For a 20 mm air cylinder at 10 bar, 8,000 a year. Datum: the rear stop, where the piston's back rests; forward is positive.

- Air enters through the bore wall between -1 and +1 mm. The guide ring must stay ahead of that, yet as far back as it can: the rod's bush is centred at 23.2 mm, and side load on the rod tips the piston.
- The front stop face is at 21.2 mm. Travel is 5.2 mm, with a 3 mm buffer ring, 19 x 14 mm, carried on the piston.
- The return spring, 12.4 mm outside, needs 12.2 mm up to that stop face.
- To carry: split guide ring 20 x 17 x 3, U-cup 20 x 14 x 2.55 for a 3 mm groove, slit magnet 19 x 16 x 2.5.
- The 10 mm rod is held by a countersunk M4 x 12 screw and sealed by an O-ring 5 x 1.

The front blow is 1.2 kN.

The stop face, travel and buffer leave 21.2 − 5.2 − 3 = 13 mm between the piston's end faces, and three rings fill it. From the rear come a 1 mm land, the guide ring, the seal and the magnet. That puts the guide ring as far from the bush as the air inlet allows.

One turned piece of 6061-T6 keeps grooves, spring pocket and rod bore concentric, as they are cut in one chucking. The body is 19.5 mm across, so only the guide ring and the seal touch the bore.

The spring sits in a 13 mm pocket whose floor is at 9 mm. Under it, a bore 10 mm across and 2 mm deep centres the rod, and a 7.2 mm recess takes the O-ring. The screw head lies 0.1 mm below the rear face.

A 14.6 mm hub, 2 mm high, carries the buffer. The thinnest wall in the blow's path is 1.2 mm, aslant from the corner of the spring pocket's floor to the front corner of the seal groove's root: 1.2 kN on 51 mm² is 23 MPa, and bending adds to it.

The part in build123d (millimetres):

```python
"""Piston."""

from build123d import *

STROKE = 5
STROKE_OVER = 0.2  # the stroke holds within +1 / 0
TRAVEL = STROKE + STROKE_OVER
FLOOR_X = 4.8  # floor of the blind bore
PAD_SEAT_DEPTH = 1.8
GUIDE_ID = 17
GUIDE_WIDTH = 3
GUIDE_PLAY = 0.05
SEAL_ID = 14
SEAL_GROOVE = 3
MAGNET_ID = 16
MAGNET_T = 2.5
BUFFER_T = 3
PISTON_D, PISTON_CHAMFER = 19.5, 0.3
REAR_LAND, GUIDE_LAND, SEAL_LAND, FRONT_LAND = 1, 0.8, 1, 1.5
RING_PLAY = 0.1  # of guide ring and magnet along their grooves
HUB_D, HUB_HEIGHT = 14.6, 2  # carries the front buffer
SPRING_POCKET_D, PILOT_DEPTH = 13, 2  # the rod's ground end centres in a bore under the pocket
GUIDE_Z = REAR_LAND
SEAL_Z = GUIDE_Z + GUIDE_WIDTH + RING_PLAY + GUIDE_LAND
MAGNET_Z = SEAL_Z + SEAL_GROOVE + SEAL_LAND
PISTON_LENGTH = MAGNET_Z + MAGNET_T + RING_PLAY + FRONT_LAND
PISTON_GROOVES = [(GUIDE_Z, GUIDE_WIDTH + RING_PLAY, GUIDE_ID - GUIDE_PLAY), (SEAL_Z, SEAL_GROOVE, SEAL_ID), (MAGNET_Z, MAGNET_T + RING_PLAY, MAGNET_ID)]  # start, width, root
SCREW_HEAD_D = 8.96
SCREW_HOLE, SCREW_SUNK = 4.5, 0.1
ORING_SEAT_D = 7.2
ORING_SEAT_DEPTH = 0.8
ROD_D = 10
SPRING_FITTED = 12.2
PAD_X = FLOOR_X - PAD_SEAT_DEPTH
PISTON_X = PAD_X + BUFFER_T
COVER_X = PISTON_X + PISTON_LENGTH + BUFFER_T + TRAVEL
SPRING_X = COVER_X - SPRING_FITTED
ROD_X = SPRING_X - PILOT_DEPTH
POCKET_Z, PILOT_Z = SPRING_X - PISTON_X, ROD_X - PISTON_X
UP = (Align.CENTER, Align.CENTER, Align.MIN)


def rim(part, z, d):
    """The round edge of diameter d at height z."""
    return [e for e in part.edges().filter_by(GeomType.CIRCLE) if abs(e.arc_center.Z - z) < 1e-4 and abs(2 * e.radius - d) < 1e-4]


top = PISTON_LENGTH + HUB_HEIGHT
with BuildPart() as piston:
    Cylinder(PISTON_D / 2, PISTON_LENGTH, align=UP)
    Cylinder(HUB_D / 2, top, align=UP)
    with BuildSketch(Plane.XZ):
        for z, width, d in PISTON_GROOVES:
            with Locations((d / 2, z)):
                Rectangle(PISTON_D, width, align=(Align.MIN, Align.MIN))
    revolve(axis=Axis.Z, mode=Mode.SUBTRACT)
    with Locations((0, 0, top)):  # spring pocket, the rod's pilot and the O-ring's seat
        Hole(SPRING_POCKET_D / 2, top - POCKET_Z)
        Hole(ROD_D / 2, top - PILOT_Z)
        Hole(ORING_SEAT_D / 2, top - PILOT_Z + ORING_SEAT_DEPTH)
    with Locations(Plane.XY.reverse()):
        CounterSinkHole(SCREW_HOLE / 2, SCREW_HEAD_D / 2 + SCREW_SUNK, counter_sink_angle=90)
    lead_ins = [(0, PISTON_D), (top, HUB_D), (top, SPRING_POCKET_D), (POCKET_Z, ROD_D)]
    chamfer([e for z, d in lead_ins for e in rim(piston, z, d)], PISTON_CHAMFER)

result = piston.part
```
